Needed: the large gear on the turning axis of a palletizing robot. It passes the motor's torque to a hollow reducer while cables run up through its middle.

Heights are from the reducer's input flange.
- Input flange: 134 mm across, with a spigot of 99.96 mm, 3 mm high, and six M8 threads on a 116 mm circle
- Pinion: 26 teeth, module 2.5, 20°, axis 147.5 mm away, teeth from 0 to 28 mm high
- Steadying ball bearing, 80 × 100 × 10 mm, pressed on with its lower face at 28 mm; nothing on the gear may rise above 41 mm, or reach 28 mm outside the bearing, where the housing's face lies
- Fixed cable sleeve through the middle, 65 mm outside
- Torque 115 N m at peak, reversing, at up to 755 rpm, in grease
- Yearly need: 150

The centre distance fixes the teeth: 2 × 147.5/2.5 − 26 = 92. At the pitch radius of 115 mm, 115 N m makes a tooth force of 1 kN. That is light for a face of 24 mm, so wear under constant reversing matters more than strength. The gear is turned and hobbed from 16MnCr5 and case-hardened. The face starts level with the pinion's teeth and ends 4 mm below their top, which forgives a pinion that sits low, but not one that sits high.

A recess 100 mm across and 4 mm deep centres the gear on the spigot without touching its top. The M8 heads lie in counterbores 9 mm deep, below the gear's face. The 69 mm bore clears the still sleeve by 2 mm all round.

The hub steps from 86 to 80 mm at 28 mm height, where the bearing's inner ring rests, and ends 0.5 mm below the bearing's top. Hub and pilot are ground after hardening, because hardening distorts them.

The part in FreeCAD (millimetres):

```python
"""Centre gear."""

import math
import FreeCAD as App
import Part
from FreeCAD import Vector

RING_FIT = 0.022
CLEAR = {3: 3.4, 4: 4.5, 5: 5.5, 6: 6.6, 8: 9, 10: 11, 12: 13.5, 16: 17.5}
SINK = {5: 10, 6: 11, 8: 14.5, 10: 17.5, 16: 26}


def polar(radius, angle):
    return Vector(radius * math.cos(math.radians(angle)), radius * math.sin(math.radians(angle)), 0)


def circle(diameter, count, start=0):
    return [polar(diameter / 2, start + k * 360 / count) for k in range(count)]


MODULE = 2.5
GEAR_TEETH = 92
BACKLASH = 0.12
GEAR_Z, GEAR_FACE, GEAR_BORE, GEAR_PILOT, GEAR_PILOT_DEEP, GEAR_HUB, GEAR_SCREWS = 413, 24, 69, 100, 4, 80, circle(116, 6)
GEAR_BEARING = (GEAR_HUB, 100, 10)
GEAR_BOSS = 441


def rod(d, z0, z1):
    return Part.makeCylinder(d / 2, z1 - z0, Vector(0, 0, z0))


def sunk(size, depth, through):
    """A counterbored clearance hole for a cap screw."""
    return rod(SINK[size], -depth, 0.5).fuse(rod(CLEAR[size], -through - 1, 0))


def turn(profile):
    """Revolves (radius, z) corners about Z."""
    points = [Vector(r, 0, z) for r, z in profile]
    section = Part.Face(Part.makePolygon(points + points[:1]))
    return section.revolve(Vector(0, 0, 0), Vector(0, 0, 1), 360)


def gear_outline(teeth):
    """Involute teeth of 20 degrees, one of them on the X axis."""
    pitch = MODULE * teeth / 2
    base, root, tip = pitch * math.cos(math.radians(20)), pitch - 1.25 * MODULE, pitch + MODULE

    def half(r):
        involute = lambda a: math.tan(a) - a
        return math.degrees((math.pi * MODULE / 2 - BACKLASH) / (2 * pitch) + involute(math.radians(20)) - involute(math.acos(base / max(r, base))))

    start, edges = max(base, root + 0.9), []
    foot = half(start) + math.degrees(0.7 / root)
    for k in range(teeth):
        a, b = 360 * k / teeth, 360 * (k + 1) / teeth
        sides = []
        for side in (-1, 1):
            fillet = Part.Arc(polar(root, a + side * foot), polar(root + 0.3, a + side * (half(start) + math.degrees(0.2 / root))), polar(start, a + side * half(start)))
            flank = Part.BSplineCurve()
            flank.interpolate([polar(r, a + side * half(r)) for r in (start + (tip - start) * i / 4 for i in range(5))])
            sides.append([fillet.toShape(), flank.toShape()])
        edges += sides[0]
        edges.append(Part.Arc(polar(tip, a - half(tip)), polar(tip, a), polar(tip, a + half(tip))).toShape())
        edges += reversed(sides[1])
        edges.append(Part.Arc(polar(root, a + foot), polar(root, (a + b) / 2), polar(root, b - foot)).toShape())
    return Part.Face(Part.Wire(edges))


GEAR_SHOULDER, GEAR_TOP = GEAR_BOSS - GEAR_Z, GEAR_BOSS - GEAR_Z + GEAR_BEARING[2] - 0.5
SHOULDER_R, HUB_R = 86 / 2, (GEAR_HUB + RING_FIT) / 2
EDGE = 0.5

gear = gear_outline(GEAR_TEETH).extrude(Vector(0, 0, GEAR_FACE))
boss = turn([
    (0, 1),
    (SHOULDER_R, 1),
    (SHOULDER_R, GEAR_SHOULDER - EDGE),
    (SHOULDER_R - EDGE, GEAR_SHOULDER),
    (HUB_R, GEAR_SHOULDER),
    (HUB_R, GEAR_TOP - EDGE),
    (HUB_R - EDGE, GEAR_TOP),
    (0, GEAR_TOP),
])
gear = gear.fuse(boss)
gear = gear.cut(rod(GEAR_BORE, -1, GEAR_TOP + 1))
gear = gear.cut(rod(GEAR_PILOT, -1, GEAR_PILOT_DEEP))

screw = sunk(8, 9, GEAR_FACE)
for point in GEAR_SCREWS:
    gear = gear.cut(screw.translated(point + Vector(0, 0, GEAR_FACE)))

result = gear
Part.show(result)
```
